Please design the housing that holds a vertical ball screw's fixed bearings and its motor on one axis. 120 a year.

Datum: y = 0 at the lower bearing face, y up toward the motor, z out from the flat base plate it is fixed to. The common axis is at x 0, z 21.

- Bearings: a pair, 22 mm outside, 14 mm deep together, from y 0. Their cap has four M3 screws at ±13 mm both ways from the axis.
- Coupling: 20 mm thick, y 28 to 52. Its clamp screws are turned from the front.
- Motor: face at y 66, 40 mm flange, 30 mm pilot 3 mm high, four M4 screws on a 46 mm circle.
- Base plate: M4 threads at x ±19, y 26 and 50; 6 mm pins at x ±19, y 38, standing 8 mm out; the one at x +19 is a diamond pin, relieved toward the other.

The screw pushes or pulls with up to 1,100 N when the drive brakes. Keep within 60 mm width.

Bearings and motor must share one line, so I make both seats in one piece of 6061: a cradle 66 mm long, 52 mm wide and 42 mm high. Two separate brackets would have to be aligned at every assembly.

The lower upright is 18 mm thick. It takes the 14 mm bearing bore and leaves a 4 mm shoulder around an 18 mm hole. The upper wall is 8 mm, with a 30.1 mm pilot seat 3.5 mm deep. Between them the front is open for 40 mm, so a key reaches the coupling and the foot screws.

The base is 8 mm thick, which leaves 3 mm under the coupling. The 1,100 N acts 21 mm above the foot; shared over the four screws, that lifts the most loaded one by about 250 N. Reamed holes on the pins set the direction.

The motor's two screws near the foot run on into the base, so their holes are blind; the outer two go right through.

CAD program (CadQuery, mm):

```python
"""Z drive housing."""

import cadquery as cq

# Sizes of the housing; y runs from the housing's face toward the motor.
wide, high, axis, base, upright, long, wall = 52, 42, 21, 8, 18, 66, 8
outside, race, clear = 22, 7, 18
pair = 2 * race  # depth of the bearing bore
pilot, circle, through = 30, 46, 23
cap_pitch, cap_m = 13, 3
foot_x, foot_y, foot_m = 19, (26, 50), 4
motor_m = 4
THREAD = {3: (0.5, 3.4), 4: (0.7, 4.5)}  # pitch, clearance hole
DOWEL = 6
LEAD_IN = 0.5

motor = long - wall
motor_xz = circle / 8**0.5
cap_holes = [(s * cap_pitch, t * cap_pitch) for s in (-1, 1) for t in (-1, 1)]
feet = [(s * foot_x, y) for s in (-1, 1) for y in foot_y]
dowels = [(s * foot_x, sum(foot_y) / 2) for s in (-1, 1)]

# Fixed bearing and motor flange on one cradle; the origin is on the foot's mounting face, level with the lower bearing face.
bearing_face = cq.Workplane("XZ", origin=(0, 0, axis))
motor_face = cq.Workplane(cq.Plane(origin=(0, long, axis), xDir=(-1, 0, 0), normal=(0, 1, 0)))
foot_face = cq.Workplane("XY")
largest = cq.selectors.RadiusNthSelector(-1)

cradle = (
    cq.Workplane("YZ")
    .polyline([(0, 0), (long, 0), (long, high), (motor, high), (motor, base), (upright, base), (upright, high), (0, high)])
    .close()
    .extrude(wide / 2, both=True)
)


def tap(body, face, m, deep, points):
    """Blind tapped holes: the drill goes three pitches past the thread."""
    pitch = THREAD[m][0]
    return body.copyWorkplane(face).pushPoints(points).cboreHole(m - pitch, m, deep, deep + 3 * pitch)


# Bearing seat with its lead-in, and the cap's screws
housing = cradle.copyWorkplane(bearing_face).cboreHole(clear, outside, pair, upright)
housing = housing.faces("<Y").edges(largest).chamfer(LEAD_IN)
housing = tap(housing, bearing_face, cap_m, 2 * cap_m + 0.5, cap_holes)

# Motor pilot with its lead-in, and the motor's screws
housing = housing.copyWorkplane(motor_face).cboreHole(through, pilot + 0.1, 3.5, wall)
housing = housing.faces(">Y").edges(largest).chamfer(LEAD_IN)
housing = (
    housing.copyWorkplane(motor_face)
    .pushPoints([(-motor_xz, motor_xz), (motor_xz, motor_xz)])
    .hole(motor_m, wall)
)
housing = tap(housing, motor_face, motor_m, wall, [(-motor_xz, -motor_xz), (motor_xz, -motor_xz)])

# Foot screws and dowels
housing = housing.copyWorkplane(foot_face).pushPoints(feet).circle(THREAD[foot_m][1] / 2).cutBlind(base)
housing = housing.copyWorkplane(foot_face).pushPoints(dowels).circle(DOWEL / 2).cutBlind(base)
housing = housing.faces("<Z").edges(largest).chamfer(LEAD_IN)

result = housing
```
